A drone's slide-in battery has to stay put in flight and come out with one finger. This piece lies inside the battery's case, on its 1 mm floor. The datum is the midpoint between two 1.4 mm pegs, 8.2 mm apart across the case, on the floor's inner face. "Ahead" means toward the battery's nose.

- The drone's sill, level with the case's underside, has its inner face 16.6 mm ahead. The battery must hook behind it and do so by itself when pushed in.
- The floor has two windows: 8.4 x 3.2 mm, centred 18.4 mm ahead, and a round-ended one of 6.8 x 4.4 mm, 10.1 mm ahead, where the finger presses.
- Neither window may let anything reach the lithium cell, whose underside is 2.7 mm above the floor. The piece must never press on the cell.
- The case's lid has a post, 5 mm wide, that bears on the piece from 0.3 to 1.3 mm ahead of the datum, 1.2 mm above the floor.
- Release force: 3 to 8 N.
- 100,000 a year.

A leaf that carries both hook and push pad needs no separate spring. I mould it in ABS, 12 mm wide and 1.2 mm thick, with two holes for the pegs, whose ends are then formed over it with heat.

The barb reaches 0.7 mm below the case. Its front is sloped so that the sill lifts it on the way in, and its back is upright. The pad is 8.8 mm ahead of the clamped root and the barb 15.7 mm, so the barb moves about twice as far as the pad. Lifting it 0.7 mm takes roughly 5.5 N by the cantilever formula.

Freeing the barb raises the leaf's tip to about 2.1 mm above the floor, short of the cell at 2.7 mm. The pad stands 0.45 mm below the case. Pressed fully flush, it raises the tip to about 2.4 mm, and still lifts the barb about 1.0 mm, where 0.7 mm frees it. By the same estimate a pad that stands 0.6 mm below the case raises the tip to about 2.8 mm, so a hard push could just touch the cell. Pad and barb fill their windows with 0.2 mm to spare, and the leaf covers that gap. To do so at the front edge of the barb's window, it reaches 0.5 mm past the barb and laps 0.3 mm over the floor; a leaf that ends level with the barb's front leaves a 0.2 mm slit open to the cell.

CAD program (build123d, mm):

```python
"""Battery catch. A leaf on the case's floor, in the drone's coordinates: the brief's datum is at (0, 63.1, 15), ahead is -y and up is +z."""

from build123d import *

BAT_Z0 = 14
BAT_WALL = 1
CATCH_PAD_Y, CATCH_PAD_W, CATCH_PAD_L, CATCH_PAD_H = 53, 6.4, 4, 0.45  # so low that a flush push keeps the leaf's tip off the cell
CATCH_W = 12
CATCH_T = 1.2
CATCH_END = 64.8
CATCH_PEG = (4.1, 63.1)
CATCH_PEG_D = 1.4
BARB_Y, BARB_W, BARB_L, BARB_H = 46.1, 8, 2.8, 0.7
CATCH_LAP = 0.5  # the leaf's reach past the barb, over the front edge of its window


def pairs(points):
    return [(sx * x, y) for x, y in points for sx in (1, -1)]


floor, toe = BAT_Z0 + BAT_WALL, BARB_Y - BARB_L  # toe: the barb's front
tip = toe - CATCH_LAP
with BuildPart() as catch:
    with BuildSketch(Plane((0, (tip + CATCH_END) / 2, floor))):
        RectangleRounded(CATCH_W, CATCH_END - tip, 1)
        with Locations(*[(x, y - (tip + CATCH_END) / 2) for x, y in pairs([CATCH_PEG])]):
            Circle(CATCH_PEG_D / 2 + 0.05, mode=Mode.SUBTRACT)
    extrude(amount=CATCH_T)
    with BuildSketch(Plane.YZ):
        Polygon((toe, floor), (toe + 0.05, BAT_Z0 + 0.1), (BARB_Y - 0.6, BAT_Z0 - BARB_H), (BARB_Y, BAT_Z0 - BARB_H), (BARB_Y, floor), align=None)
    extrude(amount=BARB_W / 2, both=True)
    with BuildSketch(Plane((0, CATCH_PAD_Y, floor))):
        SlotOverall(CATCH_PAD_W, CATCH_PAD_L)
    extrude(amount=-BAT_WALL - CATCH_PAD_H, taper=1)
    fillet(catch.faces().filter_by(Plane.XY).sort_by(Axis.Z)[1].edges(), 0.4)

result = catch.part
```
